Two lithium cells lie side by side on a steel cover at the foot of a robot. They need a holder that lets a fitter change them with one small key.

Datum: the point on the cover under the middle of the pair.

- Each cell is 26 mm across, 50 mm long and weighs 53 g. Together they are 52 mm wide.
- Their leads leave from the middle of one end, 13 mm above the cover.
- Two M4 threads in the cover, 35.7 mm to each side.
- Everything must pass an opening that lies 43 mm to each side and 31 mm beyond the middle at one end. At the other end a circuit board begins at 30 mm.
- Foam tape, 3 mm thick and pressed to 2 mm, must separate cells and metal at the top and ends.
- Transport knocks of 10 g, about 10 N.
- 200 a year.

At 10 N strength hardly matters; the cells just mustn't slide, rattle or short. A cross of 1.21 mm DC01 sheet, cut by laser and folded, holds them on all sides in one piece.

One arm of the cross is 24 mm wide and goes over both cells. Its legs stand 53 mm apart inside, 0.5 mm clear of the cells on each side. The top is 28 mm above the cover: 26 mm of cell and 2 mm of squeezed foam. Feet 13 mm long hold the 4.5 mm screw holes and end 40.7 mm from the middle, inside the opening.

The other arm is 40 mm wide and folds down over the cells' ends. Its tabs are 54 mm apart inside, which again leaves 2 mm for foam at each end, and their outer faces are 28.2 mm from the middle. They come down only 9 mm, to 19 mm above the cover, so the leads at 13 mm pass below them. The strap is tumbled and powder coated, which takes the sharp edges off before they meet a cell's sleeve.

The part in build123d (millimetres):

```python
"""Cell strap."""

from typing import NamedTuple
from build123d import *

STOCK = 3
PITCH = {3: 0.5, 4: 0.7, 5: 0.8, 6: 1, 8: 1.25, 10: 1.5, 12: 1.75, 16: 2, 20: 2.5}
CLEAR = {3: 3.4, 4: 4.5, 5: 5.5, 6: 6.6, 8: 9, 10: 11, 12: 13.5, 16: 18}
CUT = Mode.SUBTRACT


def grid(xs, ys):
    return tuple((x, y) for x in xs for y in ys)


def turned(*profile):
    """A solid about Z through the points (r, z); a third number rounds that corner."""
    with BuildPart() as body:
        with BuildSketch(Plane.XZ) as half:
            with BuildLine():
                Polyline(*(p[:2] for p in profile), close=True)
            make_face()
            for r, z, corner in (p for p in profile if len(p) > 2 and p[2]):
                fillet(half.vertices().sort_by_distance((r, z))[0], corner)
        revolve(axis=Axis.Z)
    return body.part


class Holes(NamedTuple):
    """Equal holes in one face: drilled, tapped (drawn at the thread's size, then the core hole) or reamed; sink is a counterbore or, with no depth, a countersink."""
    at: Location
    spots: tuple
    d: float
    depth: float
    kind: str = "drill"
    sink: tuple = ()
    pitch: float = 0

    def lead(self):
        return self.pitch or PITCH[self.d]

    def room(self):
        r, points = self.d / 2, [(0, 0), (self.d / 2, 0)]
        if len(self.sink) == 2:
            points = [(0, STOCK + 1), (self.sink[0] / 2, STOCK + 1), (self.sink[0] / 2, -self.sink[1]), (r, -self.sink[1])]
        elif self.sink:
            points = [(0, 0), (self.sink[0] / 2, 0), (r, r - self.sink[0] / 2)]
        points.append((r, -self.depth))
        if self.kind == "tap":
            points += [(r - self.lead() / 2, -self.depth), (r - self.lead() / 2, -self.depth - 2 * self.lead())]
        hole = turned(*points, (0, points[-1][1]))
        return [self.at * Pos(*spot) * hole for spot in self.spots]


def cut(*features):
    """Takes these features out of the piece that is being built."""
    for feature in features:
        if not isinstance(feature, Holes):
            add(feature.room(), mode=CUT)
    if holes := [hole for feature in features if isinstance(feature, Holes) for hole in feature.room()]:
        add(holes, mode=CUT)


def facing(z, x=0, y=0):
    return Pos(x, y, z)


CELL_D, CELL_L, STRAP_T, STRAP_W, STRAP_FOOT = 26, 50, 1.21, 24, 13
PAD_ROOM = 2
STRAP_H, TAB_W, TAB_DROP, TAB_HALF = CELL_D + PAD_ROOM, 40, 9, CELL_L / 2 + PAD_ROOM + STRAP_T  # tabs over the cells' ends
STRAP_HALF = CELL_D + 0.5 + STRAP_T
STRAP_SPOTS = grid((-STRAP_HALF - 8, STRAP_HALF + 8), (0,))


def bent(middle, thick, radius):
    """The section of a strip that is bent along this middle line."""
    with BuildSketch() as section:
        with BuildLine():
            FilletPolyline(*middle, radius=radius + thick / 2)
        trace(line_width=thick)
    return section.sketch


x, y, low, high = STRAP_HALF - STRAP_T / 2, TAB_HALF - STRAP_T / 2, STRAP_T / 2, STRAP_H + STRAP_T / 2
with BuildPart() as strap:
    extrude(Plane.XZ * bent(((-STRAP_HALF - STRAP_FOOT, low), (-x, low), (-x, high), (x, high), (x, low), (STRAP_HALF + STRAP_FOOT, low)), STRAP_T, STRAP_T), STRAP_W / 2, both=True)
    extrude(Plane.YZ * bent(((-y, STRAP_H - TAB_DROP), (-y, high), (y, high), (y, STRAP_H - TAB_DROP)), STRAP_T, STRAP_T), TAB_W / 2, both=True)
    cut(Holes(facing(STRAP_T), STRAP_SPOTS, CLEAR[4], STRAP_T))

result = strap.part
```
